This is the last gear of a sweeping roller's drive, and it also turns the roller. The roller pushes on endways and must tilt out for cleaning with the drive left in place.

Measure from the gear case's mounting face, positive away from the roller, in mm. A 13-tooth pinion, module 0.8, 20°, profile shift +0.3, runs 15.2 from the axis, with teeth from 3 to 7.5. The ratio here is 25:13. A larger gear passes over at 8. The bearing is a sealed 6701, 12 × 18 × 4, from −1.5 to 2.5, pressed into the case. The roller's end face is at −3 and has a hexagonal hole, 10.3 across flats and 9 deep.

Torque is 0.06 N m, 0.25 when jammed, at 1,200 rpm. Hair and grit reach the roller's side. 60,000 a year.

One acetal moulding joins gear, bearing journal and drive hexagon, so no joint has to carry the torque between them.

The gear has 25 teeth of module 0.8, 4.5 mm wide, with a shift of −0.3 to suit its pinion. A jam puts 0.25 / 0.010 = 25 N on a tooth. The shift thins the tooth to 1.16 mm at its root, and a load at the tip bends it there on an arm of 1.6 mm: 6 × 25 × 1.6 / (4.5 × 1.16²) = about 40 MPa. Acetal yields at about 65 MPa, so it bears this.

Next comes a 13.4 mm shoulder that meets the bearing's inner ring, then a 12.04 mm journal that presses into it.

The hexagon is 9.9 mm across flats and reaches 6 mm into the roller. Its 0.4 mm of play lets the roller go on easily. The last 3.8 mm taper at 14° a side, so the roller's far end can swing down before it is drawn off.

A blind 6 mm bore from the gear's side cores it out, and leaves walls of 1.6 to 2 mm in the hexagon and 3 mm in the journal. It stays closed toward the roller, against grit.

CAD program (build123d, mm):

```python
"""Roller socket. The last gear, with the hexagon that turns the roller; its taper lets the roller tilt out for cleaning."""

from math import acos, cos, degrees, dist, pi, radians, sin, sqrt, tan
from build123d import *

def polar(angle, r, about=(0, 0)):
    return (about[0] + r * cos(radians(angle)), about[1] + r * sin(radians(angle)))


WALL, DRAFT = 2, 0.6
PRESS = 0.04
BACKLASH, SHIFT = 0.1, 0.3  # gear teeth
CORE_HEX = 10
ROLLER_STAGES, ROLLER_LEVELS = [(0.8, 11, 46), (0.8, 13, 25)], [(8, 11), (3, 7.5)]  # 8 to 1
DRIVE_FLOOR = 2.5
DRIVE_JOURNAL = 12
DRIVE_BEARING_W = 4


def disc(d, *spots):
    with BuildSketch() as sketch:
        with Locations(*(spots or [(0, 0)])):
            Circle(d / 2)
    return sketch.sketch


def polygon(*points):
    turning = sum(a[0] * b[1] - a[1] * b[0] for a, b in zip(points, points[1:] + points[:1]))
    with BuildSketch() as sketch:
        Polygon(*(points if turning > 0 else points[::-1]), align=None)
    return sketch.sketch


def hexagon(across_flats):
    return polygon(*(polar(60 * n, across_flats / sqrt(3)) for n in range(6)))


def teeth(module, count, shift):
    """A spur gear of 20 degrees pressure angle with a tooth on +x."""
    pitch, pressure = module * count / 2, radians(20)
    base, root, top = pitch * cos(pressure), pitch - module * (1.25 - shift), pitch + module * (0.95 + shift)
    half = (module * (pi / 2 + 2 * shift * tan(pressure)) - BACKLASH / 2) / (2 * pitch) + tan(pressure) - pressure
    start = max(base, root)
    flank = [(r, degrees(half - tan(acos(base / r)) + acos(base / r))) for r in (start, (start + top) / 2, top)]
    outline = []
    for n in range(count):
        rise, fall = ([polar(360 * n / count + side * a, r) for r, a in flank[::-side]] for side in (-1, 1))
        feet = [polar(360 * (n + k) / count + side * flank[0][1], root) for k, side in ((0, -1), (0, 1), (1, -1))]
        lines = [(feet[0], rise[0]), (rise[2], fall[0]), (fall[2], feet[1]), (feet[1], feet[2])]
        outline += [Edge.make_three_point_arc(*rise), Edge.make_three_point_arc(*fall), *(Edge.make_line(a, b) for a, b in lines if dist(a, b) > 0.001)]
    face = Face(Wire(outline))
    return face if face.normal_at().Z > 0 else -face


def prism(sketch, z0, z1, draft=DRAFT, on=Plane.XY):
    """The sketch, true to size at z0, extruded to z1 and narrowing that way by the draft."""
    start = on.offset(z0)
    way = start.z_dir * (1 if z1 > z0 else -1)
    with BuildPart() as part:
        for face in (start * sketch).faces():
            body = extrude(face, amount=abs(z1 - z0), dir=way, mode=Mode.PRIVATE).solid()
            sides = [f for f in body.faces() if abs(f.normal_at().dot(way)) < 0.5]
            add(body.draft(sides, Plane(start.origin, z_dir=way), draft) if draft else body)
    return part.part


def pad(*args, **kwargs):
    add(prism(*args, **kwargs))


def pocket(*args, **kwargs):
    add(prism(*args, **kwargs), mode=Mode.SUBTRACT)


DRIVE_SEAT = DRIVE_FLOOR - DRIVE_BEARING_W

stage, (low, high) = ROLLER_STAGES[1], ROLLER_LEVELS[1]
with BuildPart() as part:
    extrude(Plane.XY.offset(low) * teeth(stage[0], stage[2], -SHIFT), amount=high - low)
    pad(disc(DRIVE_JOURNAL + 1.4), low, DRIVE_FLOOR, 0)
    pad(disc(DRIVE_JOURNAL + PRESS), DRIVE_FLOOR, DRIVE_SEAT + 1, 0)
    pad(disc(DRIVE_JOURNAL + PRESS), DRIVE_SEAT + 1, -WALL - 0.7, 3)
    pad(hexagon(CORE_HEX - 0.1), -WALL - 0.7, -5.2)
    pad(hexagon(CORE_HEX - 0.16), -5.2, -9, 14)
    pocket(disc(CORE_HEX - 4), high, -7)

result = part.part
```
